- Covers three live 600 V straps behind the arc chambers of a switch, so that fingers stay out and arc gas passes above.
- Datum: rear face of the switch base, on the middle pole; heights from the back wall.
- The straps lie at 0 and ±43 mm across, tops at 19 mm, in channels 15.6 mm wide. The channels start 13.5 mm ahead of the datum, at the chambers' backs.
- Gas leaves the chambers from 54 mm high.
- Behind the base, an insulator 104 mm wide offers a seat 50 mm high, from 7 to 38 mm behind the datum.
- A loose lid, flush with that seat, starts 17.5 mm behind the datum and must be held down.
- The insulator takes two 3.5 mm thread-cutting screws through holes in the lid, 23 mm behind the datum and 47.5 mm to either side of the middle pole.
- Two ribs of the base, 6 mm wide and centred at -26.5 and 16.5 mm, stand through the cover and reach 6 mm back.
- 1,500 a year.

A flat sheet is enough, because the seat is level and the gas only has to be kept above it. Vulcanised fibre, 1.5 mm thick, insulates, stands brief arc gas and cuts cleanly on a steel-rule die, which costs far less than a mould.

The sheet lies at 50 mm, so its top at 51.5 mm is below the gas outlets. Three tongues, 14 mm wide, reach 12.5 mm forward into the channels and cover the straps almost to the chambers. Two notches let the base's ribs through; the ribs taper, so they have room at this height.

The main field is 106 mm wide and runs 28 mm back, which puts 10.5 mm of it over the loose lid. Two 3.8 mm holes, 23 mm back and 95 mm apart, take screws that pass through both sheets. One pair of screws therefore holds cap and lid.

The part in CadQuery (millimetres):

```python
"""Grey cap. x runs back, and the switch base's rear face is at x = 371; y = 0 is the middle pole.
z = 0 is the cap's underside, 50 mm from the back wall."""

import cadquery as cq

SHEET = 1.5
PITCH = 43
POLES, WALLS = (-PITCH, 0, PITCH), (-PITCH / 2, PITCH / 2)
BASE_X = (271, 371)
RED_X = (330, 358)
CAP_SCREWS = ((394, -47.5), (394, 47.5))
RIB_OFF = -5
RIB_END = 377
LINE_W = 14

tab_x = RED_X[1] + 0.5

tabs = (
    cq.Workplane("XY")
    .pushPoints([(tab_x, y) for y in POLES])
    .box(BASE_X[1] - tab_x, LINE_W, SHEET, centered=(False, True, False))
)

rib_slots = (
    cq.Workplane("XY")
    .pushPoints([(BASE_X[1], y + RIB_OFF) for y in WALLS])
    .box(RIB_END - BASE_X[1], 6, SHEET, centered=(False, True, False))
)

screw_holes = cq.Workplane("XY").pushPoints(CAP_SCREWS).circle(3.8 / 2).extrude(SHEET)

cap = (
    cq.Workplane("XY", origin=(BASE_X[1], 0, 0))
    .box(399 - BASE_X[1], 106, SHEET, centered=(False, True, False))
    .union(tabs)
    .cut(rib_slots)
    .cut(screw_holes)
)

result = cap
```
